A robot's head is a white ball of 205 mm. Its rear cap comes off for service; design that cap. Positions are from the ball's centre, in mm.

- The front shell ends in a flat plane 45 behind the centre. Its skin is 2.5 thick.
- A thin rim of the front shell, 87.3 in radius, reaches 3 past that plane to centre the cap. It ends 60 below the centre, and is cut away within 7 of the axis of each thread named next, to leave room for bosses.
- Three M3 threads in that plane face backward: 80 to the left and right, 14 below the centre, and 81 above the centre in the middle.
- Below, the ball has an opening of 58 radius for the neck, turned 2.5° to the back. It cuts into the cap.
- Moving parts inside stay within 85 of the centre.
- The cap is removed with a hand key from behind, and its screw heads may not stand out. The body's collar stands round the head, at the back to some 20 above the centre; the body's rear half, with that part of the collar, is taken off first.
- Gloss finish to match the front; 20 a year.

The cap has to continue the front's skin without a step, so it is the same sphere with the same 2.5 mm wall. Sintering suits 20 a year and forms the screw wells with the shell; filling, sanding and paint then give the gloss.

Its bosses seat on the front's plane and its skin starts 0.2 mm behind it, which leaves an even fine seam. Its inner surface fits over the front's rim with about 0.4 mm of clearance at the rim's end, so the rim guides the cap on. The screws have only 0.2 mm of play on each side in their 3.4 mm holes, so they, not the rim, limit how far the cap can shift. Before they are tightened, the cap is moved by hand until the skins lie level at the seam.

All three screws run straight back to front. Each sits in a 7 mm well inside an 11 mm boss, so its head lies some 10 mm under the skin and a key goes straight in. The well ends in a 5 mm floor with a 3.4 mm hole, which spreads the screw's pressure on the nylon. The bosses stay more than 85 mm from the centre, clear of the moving parts. The neck opening is cut with the same cone as the front's, so the edge runs on.

CAD program (build123d, mm):

```python
"""Head back. Closes the ball behind"""

from math import sqrt
from build123d import *

CLEAR = {2: 2.4, 2.5: 2.9, 3: 3.4, 4: 4.5, 5: 5.5}
HEAD_R = 102.5
HEAD_WALL = 2.5
HEAD_OPENING_R, HEAD_OPENING_BACK = 58, 2.5  # turned back so many degrees, it clears the neck with nod and tilt both on their stops
HEAD_SEAM_Y, SEAM = 45, 0.2  # the head's back comes off
HEAD_BACK_SCREWS = [(-80, -14), (0, 81), (80, -14)]  # x, z
BOSS_D = 10
WELL_D = 7
WELL_FLOOR = 5
DOWN = (Align.CENTER, Align.CENTER, Align.MAX)


def facing(at, way):
    """The place at a point whose z points the given way."""
    return Plane(origin=at, z_dir=way).location


def rods(places, diameter, length):
    """Cylinders that run from each place along its -z: bosses, or holes."""
    return [place * Solid.make_cylinder(diameter / 2, length, Plane.XY.offset(-length)) for place in places]


def across(points, y, way=1):
    """Places at (x, z) points of a plane y, with z toward the back (1) or the front (-1)."""
    return [facing((x, y, z), (0, way, 0)) for x, z in points]


def ball(radius):
    """Its poles lie at the front and at the back."""
    return Solid.make_sphere(radius, Plane.XZ)


def head_skin():
    with BuildPart(mode=Mode.PRIVATE) as skin:
        add(ball(HEAD_R))
        add(ball(HEAD_R - HEAD_WALL), mode=Mode.SUBTRACT)
        Cone(2 * HEAD_OPENING_R, 0, 2 * sqrt(HEAD_R**2 - HEAD_OPENING_R**2), rotation=(HEAD_OPENING_BACK, 0, 0), align=DOWN, mode=Mode.SUBTRACT)
    return skin.part


with BuildPart() as bosses:
    add(rods(across(HEAD_BACK_SCREWS, HEAD_SEAM_Y, -1), BOSS_D + 1, HEAD_R))
    add(ball(HEAD_R - 1), mode=Mode.INTERSECT)
with BuildPart() as back:
    add(head_skin())
    split(bisect_by=Plane.XZ.offset(-HEAD_SEAM_Y - SEAM), keep=Keep.BOTTOM)
    add(bosses.part)
    add(rods(across(HEAD_BACK_SCREWS, HEAD_SEAM_Y + WELL_FLOOR, -1), WELL_D, HEAD_R), mode=Mode.SUBTRACT)
    add(rods(across(HEAD_BACK_SCREWS, HEAD_SEAM_Y, -1), CLEAR[3], WELL_FLOOR), mode=Mode.SUBTRACT)

result = back.part
```
